On a folding drone, each arm swings about a vertical post. This part holds the post's upper bush on top of the 2 mm upper deck. Taking the fold axis as datum, with the arm pointing outward, a pillar under the deck offers M4 threads at −21 mm, 7 mm to either side. The deck itself has M4 nuts at −41 mm, again 7 mm to either side.

The bush is 23 mm outside and 6 mm long, plus a flange 27 mm across and 2.5 mm thick. It is pressed in from below, and the flange sits in a 34 mm hole in the deck. When someone pushes the open, unlocked arm against its stop, the bush pulls with about 3.2 kN across the arm; flight adds up to 410 N along it and 110 N upward. Cables cross 8 mm above the deck, which limits the height. It works outdoors, and 800 are made each year.

A sideways pull of 3.2 kN at the bush tries to twist the lug on its screws, so their spread matters more than the lug's thickness. I use all four threads. Their middle is 31 mm from the bush, which gives 99 N m to resist and roughly 2.7 kN of shear on the worst M4 screw.

The body is a 6 mm plate, as thick as the bush is long, and it stays below the cables. Round the bush it is 38 mm across, which leaves 7.5 mm of metal; the pressure there is only 3,200 / (23 × 6) = 23 MPa. A tail 26 mm wide runs back to −48 mm, and 7 mm radii blend it into the round end.

Milling from 7075 gives an accurate press bore and strong seats for the screws. Their heads are countersunk so that nothing catches the cables. Both faces have 0.8 mm edge chamfers, and the bore has a lead-in for the bush. The four countersinks set the tail's width: they reach 11.5 mm from the middle line, and the upper face of a 24 mm tail would end at 11.2 mm, so they would break 0.3 mm into the chamfers. At 26 mm the face ends at 12.2 mm, which leaves a closed rim of 0.7 mm.

The part in CadQuery (millimetres):

```python
"""Upper lug."""

import math
import cadquery as cq

CLEAR = {3: 3.4, 4: 4.5}
SUNK = 2.24  # ISO 10642 head over thread diameter
LUG_T, LUG_R, LUG_TAIL = 6, 19, -48
TAIL_W = 26  # the upper lug's tail; it leaves a rim between countersinks and edge chamfers
PILLAR_U = -21
PILLAR_SCREWS = [(PILLAR_U, v) for v in (-7, 7)]
TAIL_SCREWS = [(-41, v) for v in (-7, 7)]
BUSH_D = 23


def sink(lug, points, d):
    """A clearance hole, countersunk for ISO 10642."""
    top = lug.faces(">Z").workplane(origin=(0, 0, LUG_T))
    return top.pushPoints(points).cskHole(CLEAR[d], SUNK * d, 90)


def lug_outline():
    neck = -math.sqrt(LUG_R**2 - (TAIL_W / 2) ** 2)  # where the tail meets the round end
    return (
        cq.Workplane("XY")
        .moveTo(neck, -TAIL_W / 2)
        .threePointArc((LUG_R, 0), (neck, TAIL_W / 2))
        .lineTo(LUG_TAIL, TAIL_W / 2)
        .lineTo(LUG_TAIL, -TAIL_W / 2)
        .close()
    )


def bush_seat(lug, size=0.4):
    return (
        lug.faces("|Z").edges().chamfer(0.8)
        .faces(">Z").workplane(origin=(0, 0, LUG_T))
        .hole(BUSH_D)
        .edges("%CIRCLE")
        .filter(lambda e: abs(e.radius() - BUSH_D / 2) < 1e-3)
        .chamfer(size)
    )


def make_upper_lug():
    lug = lug_outline().extrude(LUG_T)
    lug = lug.edges("|Z").edges(">X").fillet(7)
    lug = lug.edges("|Z").edges("<X").fillet(4)
    lug = bush_seat(lug)
    return sink(lug, PILLAR_SCREWS + TAIL_SCREWS, 4)


result = make_upper_lug()
```
